At the end of each drone arm, a motor unit has to be held on a carbon tube, 35 mm outside and 32 inside, and come off again for service. Take the point where the motor's axis crosses the tube's, with x outward and z up: the tube ends at x = 13 and has 3.1 mm holes through both sides at x = −14 and −5; the unit's flat floor lies at z = 21 with M3 screws at x = −38 and 29.5, y = ±9.5; a cable plug must pass up to it at x = 22.5 through 18 mm; and a lamp with a 34.6 mm spigot, 7 long, closes the end at x = 39, held by 2.2 mm side screws at x = 35.5. The rotor lifts with 75 N and rocks the unit about the tube with 5 N m, in salt air. The yearly need is 360.

Rocking about the tube is the load that could tilt a motor, and I don't leave it to friction alone. Four M3 screws reach through the tube's wall at 17.5 mm radius. They would carry 5 N m at about 71 N each, even with the clamp loose.

The body is milled from 6061: a 40 mm ring, 82 mm long, with a 26 mm wide pad on top for the floor. The bore is 35.05 mm and ends in a shoulder at x = 13 that sets the tube's depth. Beyond it a 35 mm socket takes the lamp. In salt air, carbon eats bare aluminium that touches it, so the clamp is anodised, and it and its screws are set on the tube with a non-setting barrier sealant.

A 1.5 mm slit and a pair of ears below let three M3 screws close the ring. Cross slits divide it into three bands, so each screw closes its own length of tube. The last cross slit also keeps the lamp's socket round while the clamp is tightened. Radii of 7.5 mm blend pad and ears into the thin ring.

The model, in CadQuery:

```python
"""Pod clamp."""

import cadquery as cq

TUBE_BORE = 32
CLEAR = {2.5: 2.9, 3: 3.4, 4: 4.5}  # clearance holes, ISO 273
LEAD_IN = 0.5


def pairs(xs, y):
    return [(x, side * y) for x in xs for side in (1, -1)]


CLAMP_X0, CLAMP_X1, CLAMP_D, CLAMP_BORE, CLAMP_SEAT = -43, 39, 40, 35.05, 13
PAD_W, PAD_Z = 26, 21
EAR_W, EAR_Z, EAR_END, EAR_R = 11, -35, 24, 3
CLAMP_BLEND = 7.5
SLIT = 1.5
PINCH_X, PINCH_Z = (-32, -9.5, 13), -28
BAND_SLITS, BAND_SLIT_Z = (-21, 2, EAR_END + SLIT / 2), 8
KEY_X = (-14, -5)
LAMP_SOCKET_D, LAMP_SOCKET_X = 35, 15
PAD_HOLES = pairs((-38, 29.5), 9.5)  # for the floor's M3 screws
POD_WAY_X, POD_WAY_D = 22.5, 18  # passes the pod's plug
LENS_SCREW_X, LENS_SCREW_HOLE = 35.5, 2.4


def lathe_x(profile):
    """A piece that is turned about x, from (x, diameter) pairs."""
    return (
        cq.Workplane("XY")
        .polyline([(x, d / 2) for x, d in profile])
        .close()
        .revolve(360, (0, 0, 0), (1, 0, 0))
    )


def cross_holes(xs, d):
    return cq.Workplane("XZ").pushPoints([(x, 0) for x in xs]).circle(d / 2).extrude(CLAMP_D, both=True)


def clamp_length(x0, x1, ears):
    """A length of the clamp: a ring with a pad on top and, if asked, the ears below."""
    plane = cq.Workplane("YZ", origin=(x0, 0, 0))
    length = x1 - x0
    body = (
        plane.circle(CLAMP_D / 2)
        .extrude(length)
        .union(plane.center(0, PAD_Z / 2).rect(PAD_W, PAD_Z).extrude(length, combine=False))
    )
    if ears:
        body = body.union(
            cq.Workplane("YZ", origin=(x0, 0, 0)).center(0, EAR_Z / 2).rect(EAR_W, -EAR_Z).extrude(length)
        )
        body = body.edges("|X").edges("<Z").fillet(EAR_R)
        below = cq.selectors.BoxSelector((x0, -EAR_W, -CLAMP_D / 2), (x1, EAR_W, -1))
        body = body.edges("|X").edges(below).fillet(CLAMP_BLEND)
    above = cq.selectors.BoxSelector((x0, -PAD_W, 1), (x1, PAD_W, PAD_Z - 1))
    return body.edges("|X").edges(above).fillet(CLAMP_BLEND)


part = clamp_length(CLAMP_X0, EAR_END, True).union(clamp_length(EAR_END, CLAMP_X1, False))
part = part.cut(
    lathe_x([(CLAMP_X0, 0), (CLAMP_X0, CLAMP_BORE + 2 * LEAD_IN), (CLAMP_X0 + LEAD_IN, CLAMP_BORE), (CLAMP_SEAT, CLAMP_BORE), (CLAMP_SEAT, TUBE_BORE),
             (LAMP_SOCKET_X, TUBE_BORE), (LAMP_SOCKET_X, LAMP_SOCKET_D), (CLAMP_X1, LAMP_SOCKET_D), (CLAMP_X1, 0)])
)
part = part.cut(cq.Workplane("XY").rect(3 * CLAMP_X1, SLIT).extrude(EAR_Z))
part = part.cut(
    cq.Workplane("XY", origin=(0, 0, BAND_SLIT_Z))
    .pushPoints([(x, 0) for x in BAND_SLITS])
    .rect(SLIT, 2 * CLAMP_D)
    .extrude(EAR_Z - BAND_SLIT_Z)
)
part = part.cut(cross_holes(KEY_X, 3))
part = (
    part.copyWorkplane(cq.Workplane("ZX", origin=(0, EAR_W / 2, 0)))
    .pushPoints([(PINCH_Z, x) for x in PINCH_X])
    .cboreHole(3, CLEAR[3], EAR_W / 2, EAR_W)
)
pad_top = cq.Workplane("XY", origin=(0, 0, PAD_Z))
part = part.copyWorkplane(pad_top).pushPoints(PAD_HOLES).hole(3, PAD_Z / 2)
part = part.copyWorkplane(pad_top).pushPoints([(POD_WAY_X, 0)]).hole(POD_WAY_D, PAD_Z / 2)
part = part.cut(cross_holes([LENS_SCREW_X], LENS_SCREW_HOLE))

result = part
```
